One side of a drone's landing gear: two legs and the skid between them. Origin at the skid's middle, on its axis; x outward, y along the skid, z up.
- The legs end in sockets bored 25.1 mm, at (−92.4, ±113.6, 469.3). From there they run outward and down along (0.179, ±0.380, −0.908).
- An M5 bolt crosses each leg 20 mm from its end, level and square to the leg.
- Each socket holds 32 mm of the leg.
- A 22 mm tie tube will be welded between the legs, 141 mm above the skid.
- Clip-on rubber guards for 25 mm tube cover the corners.
- At least 400 mm of straight skid.
- Worst landing: 60 kg on this loop alone, 295 N a leg.
- Wet, outdoors. 400 a year.

Legs and skid are one tube, so the corners that hit the ground have no joint. The sockets fix 25 mm outside; I take a 1.5 mm wall in 6061.

To size it, I ignore the tie tube and treat a leg as a bare cantilever. The foot lies 204 mm sideways from the socket's mouth, so 295 N × 204 mm / 614 mm³ = 98 MPa, of 276 in the T6 state. The weld heat stays away from that place.

The leg meets the skid at 67.7°, which means bending the tube through 112° on a 55 mm radius. Hardened 6061 would crack at 2.2 diameters, so it is bent annealed over a mandrel, then solution-treated, quenched and aged to T6; ageing alone would leave it soft. That radius leaves 456 mm of straight skid.

The bolt holes, 5.5 mm, are drilled after bending. Being level, they lie on the leg's neutral axis in a landing.

CAD program (CadQuery, mm):

```python
"""Landing loop."""

import cadquery as cq

CLEAR = {3: 3.4, 4: 4.5, 5: 5.5, 6: 6.6}  # clearance holes

ARM_Z = 534
PLATE_T = 3
PLATE_GAP = 57
LOWER_PLATE_Z = ARM_Z - PLATE_GAP / 2 - PLATE_T
LEG_D, LEG_WALL, LEG_BEND_R = 25, 1.5, 55
SLEEVE_D = 30
LEG_TOP = cq.Vector(150, 106, LOWER_PLATE_Z)  # where the leg's axis meets the plate that its socket hangs from; this and LEG_FOOT are measured from the drone's middle and the floor
LEG_FOOT = cq.Vector(246, 310, SLEEVE_D / 2)  # where the axes of leg and skid meet
LEG_WAY = (LEG_FOOT - LEG_TOP).normalized()
SOCKET_FLOOR = 20
SOCKET_BOLT_Z = -40


def bent_tube(points, d, wall, radius):
    path = cq.Wire.makePolygon(points).fillet(radius)
    profile = cq.Workplane(cq.Plane(origin=points[0], normal=points[1] - points[0])).circle(d / 2)
    if wall:
        profile = profile.circle(d / 2 - wall)
    return profile.sweep(path)


SKID = cq.Vector(LEG_FOOT.x, 0, LEG_FOOT.z)
LOOP_PATH = [
    cq.Vector(p.x, side * p.y, p.z) - SKID
    for side in (-1, 1)
    for p in (LEG_FOOT, LEG_TOP + LEG_WAY * SOCKET_FLOOR)[::side]
]

# level bolt hole across each leg
leg_bolt = (
    cq.Workplane(
        cq.Plane(
            origin=LEG_TOP - LEG_WAY * SOCKET_BOLT_Z - SKID,
            xDir=LEG_WAY,
            normal=cq.Vector(LEG_WAY.y, -LEG_WAY.x, 0),
        )
    )
    .circle(CLEAR[5] / 2)
    .extrude(LEG_D, both=True)
)

result = (
    bent_tube(LOOP_PATH, LEG_D, LEG_WALL, LEG_BEND_R)
    .cut(leg_bolt)
    .cut(leg_bolt.mirror("XZ"))
)
```
